Needed: 50,000 screw caps a year for a reusable 50 mL glass bottle. Each must seal by itself, with no loose parts. Heights are from the glass rim, upwards.

- Mouth: bore 20 ± 0.4 mm, inner edge R0.5.
- Neck thread: GL32, pitch 4 mm, from −13.5 to −2.5 mm. Cap thread: major 32.15 to 32.55 mm, minor 29.45 to 29.85 mm.
- A glass bead 31.4 mm across has its top at −13.8 mm. Don't bear on it.
- A plastic pouring ring surrounds the mouth, 24 mm inside, 27.6 mm outside, up to +1.7 mm. Don't touch it.
- Other GL32 necks, of any bore, must enter at least 11 mm.
- Stay within the bottle's 46 mm circle.
- Hold 0.3 bar when closed at 1.7 N m with wet gloves; survive 2.8 N m.
- Half a turn back, it must vent with a full turn still engaged, in steam at 121 °C.

A bore that varies by ± 0.4 mm rules out a straight plug, so the seal is a cone under the roof, 40° from the axis. It seats on the mouth's edge with 0.2 mm of squeeze and stops the cap. A bore 0.4 mm over size costs 0.2 / tan 40° = 0.24 mm of travel, and about 0.6 mm is there.

The cone's tip is 13 mm from the skirt's face, which admits other necks. It reaches 0.7 mm below the rim, so half a turn, 2 mm, lifts it clear with two turns still engaged. The ceiling passes 1 mm above the pouring ring. A 33 mm counterbore keeps the thread off the glass bead.

Polypropylene stands the steam and springs enough to seal. It is injection moulded through the middle of the roof, and the core unscrews, because the thread is too deep to strip. Forty ribs give wet gloves a hold. They narrow from 37.8 to 37.1 mm for release, above a plain 39 mm band. The roof is 2.3 mm thick.

The part in build123d (millimetres):

```python
"""Cap, open end down. z = 0 is the skirt's face; with the cap shut, the glass rim is at z = 13.7.
GLASS_H (the rim) and CAP_Z (the skirt's face) are heights above the bottle's base."""

from math import radians, tan
from build123d import *

THREAD_D = 32
GLASS_H = 87
SHOULDER_SLOPE = 28
BORE_D, RIM_R = 20, 0.5  # mouth
LIP_ANGLE = 13
CAP_Z, CAP_H = 73.3, 18.7
BAND_D, BAND_H, BAND_EDGE_R = 39, 3.8, 0.5
GRIP_D, TOP_D, CROWN_R = 37.8, 37.1, 1.4
RIBS, RIB_R, FLUTE_R, FLUTE_DEPTH = 40, 0.6, 1.4, 0.5
ROOF, ROOF_R, ROOT_R = 2.3, 1.2, 0.6
RELIEF_D, RELIEF_H, LEAD_IN = 33, 1.2, 0.5  # plain counterbore that keeps the thread off the glass bead
TIP_Z = 13  # GL32 cap: clear depth from the skirt's face to the cone's tip
SEAL_ANGLE, SEAL_RISE, SEAL_T = 40, 0.5, 0.5  # cone, its height above the rim, and its tip
SEAL_PRESS = 0.2  # on the diameter at closing torque, when the roof also bows 0.15; both drawn unloaded
DRAFT = 0.05  # a side, on short moulded walls
BORE_R = BORE_D / 2
SLOPE, TAPER, UNDERCUT = (tan(radians(angle)) for angle in (SHOULDER_SLOPE, SEAL_ANGLE, LIP_ANGLE))
CEILING, RIM = CAP_H - ROOF, GLASS_H - CAP_Z
SEAL_R = BORE_R + SEAL_PRESS / 2 + RIM_R * (1 - tan(radians(45 - SEAL_ANGLE / 2)))  # level with the rim
TIP_R, CONE_R = SEAL_R - (RIM - TIP_Z) * TAPER, SEAL_R + SEAL_RISE * TAPER
CAP_INSIDE = [
    (0, 0), (RELIEF_D / 2 + LEAD_IN / 2, 0), (RELIEF_D / 2, RELIEF_H - LEAD_IN, ROOT_R),  # counterbore
    (THREAD_D / 2, RELIEF_H), (THREAD_D / 2, CEILING, ROOF_R),  # thread
    (CONE_R + DRAFT, CEILING, ROOT_R), (CONE_R, RIM + SEAL_RISE), (TIP_R, TIP_Z, 0.2),  # sealing cone
    (TIP_R - SEAL_T, TIP_Z, 0.2), (TIP_R - SEAL_T - DRAFT, CEILING, ROOT_R), (0, CEILING),
]


def half_section(corners):
    """A closed outline with its corners rounded, to be revolved."""
    with BuildSketch() as outline:
        Polygon(*[corner[:2] for corner in corners], align=None)
        for r, z, *radius in corners:
            if radius:
                fillet(outline.vertices().sort_by_distance((r, z, 0))[0], radius[0])
    return outline.sketch


def cap_outside():
    """The cap before it is hollowed."""
    with BuildSketch() as ribs:
        Circle(GRIP_D / 2)
        with PolarLocations(GRIP_D / 2 - FLUTE_DEPTH + FLUTE_R, RIBS):
            Circle(FLUTE_R, mode=Mode.SUBTRACT)
        fillet(ribs.vertices(), RIB_R)
    with BuildPart() as outside:
        # Ribbed grip, narrowing to the top
        for z, d in ((BAND_H, GRIP_D), (CAP_H, TOP_D)):
            with BuildSketch(Plane.XY.offset(z)):
                add(ribs.sketch.scale(d / GRIP_D), rotation=180 / RIBS)
        loft(ruled=True)
        # Rounded top edge, where the flutes run out
        with BuildSketch(Plane.XZ):
            add(half_section([(0, 0), (BAND_D / 2, 0), (TOP_D / 2 + DRAFT, CAP_H, CROWN_R), (0, CAP_H)]))
        revolve(axis=Axis.Z, mode=Mode.INTERSECT)
        # Plain band
        with BuildSketch(Plane.XZ):
            add(half_section([(0, 0), (BAND_D / 2, 0, BAND_EDGE_R), (BAND_D / 2 - DRAFT, BAND_H, BAND_EDGE_R), (0, BAND_H)]))
        revolve(axis=Axis.Z)
    return outside.part


with BuildPart() as cap:
    add(cap_outside())
    with BuildSketch(Plane.XZ):
        add(half_section(CAP_INSIDE))
    revolve(axis=Axis.Z, mode=Mode.SUBTRACT)

result = cap.part
```
